- Carries motion from a motor pinion to a gear on a robot forearm's roll axis.
- It turns on a 6200 C3 ball bearing (10 × 30 × 9 mm), whose inner ring stands still on a fixed pin.
- Pinion: 30 teeth, 55.5 mm to one side. Gear: 42 teeth, 64.5 mm to the other, on one straight line. Both are module 1.5, 20°, with 10 mm wide teeth in one plane.
- A clip of Ø16 mm, 1 mm thick, holds the inner ring on one side. It must lie within the part's width.
- Room: a pocket of Ø75 mm, 14.5 mm deep, with grease.
- The pinion gives 1.6 N m at most and turns at 5,600 rpm, both ways.
- 40 needed a year.

A pinion of 30 teeth at 55.5 mm leaves 44 teeth for the idler, and the gear at 64.5 mm agrees. It turns at 5,600 × 30 / 44 = 3,800 rpm.

Each mesh pushes with 1.6 / 0.0225 = 71 N. As the three axes lie in line, both pushes add up on the bearing, to about 140 N. Every tooth is bent both ways in each turn, but with little more than 10 MPa. The gear is hobbed from 42CrMo4 and induction hardened against wear.

The load stands still while the outer ring turns under it, and a loose ring would creep. The bore is therefore ground to N6, a press fit of 29.976 to 29.989 mm, and drawn at 29.99 mm.

It is 9 mm deep in the 10 mm width and ends at a 1 mm lip of Ø26 mm. The lip stops the outer ring, and leaves the clip free inside it.

CAD program (CadQuery, mm):

```python
"""J4 idler."""

import math
import cadquery as cq

LEAD_IN = 0.8
J4_MODULE = 1.5
J4_TEETH = (30, 44, 42)
J4_GEAR_W = 10
J4_IDLER_BORE = 29.99


def spur(module, teeth):
    """Involute teeth of 20 degrees, one of them on +x."""
    pitch = module * teeth / 2
    base, root, tip = pitch * math.cos(math.radians(20)), pitch - 1.25 * module, pitch + module
    involute = lambda r: math.tan(a := math.acos(min(base / r, 1))) - a
    half = lambda r: (math.pi * module / 2 - 0.06 * module) / (2 * pitch) + involute(pitch) - involute(r)
    on = lambda r, a: (r * math.cos(a), r * math.sin(a))
    radii, step = (root, pitch, tip), 2 * math.pi / teeth
    outline = cq.Workplane("XY").moveTo(*on(root, -half(root)))
    for k in range(teeth):
        a = k * step
        up, down = [on(r, a - half(r)) for r in radii], [on(r, a + half(r)) for r in radii[::-1]]
        if k > 0:
            outline = outline.lineTo(*up[0])
        outline = outline.threePointArc(*up[1:]).lineTo(*down[0]).threePointArc(*down[1:])
    return outline.close()


def make_j4_idler():
    return (
        spur(J4_MODULE, J4_TEETH[1])
        .extrude(J4_GEAR_W)
        .faces(">Z")
        .workplane(origin=(0, 0, J4_GEAR_W))
        .cboreHole(26, J4_IDLER_BORE, J4_GEAR_W - 1)  # bearing 6200, N6
        .edges(cq.selectors.NearestToPointSelector((0, 0, J4_GEAR_W)))
        .chamfer(LEAD_IN)
    )


result = make_j4_idler()
```
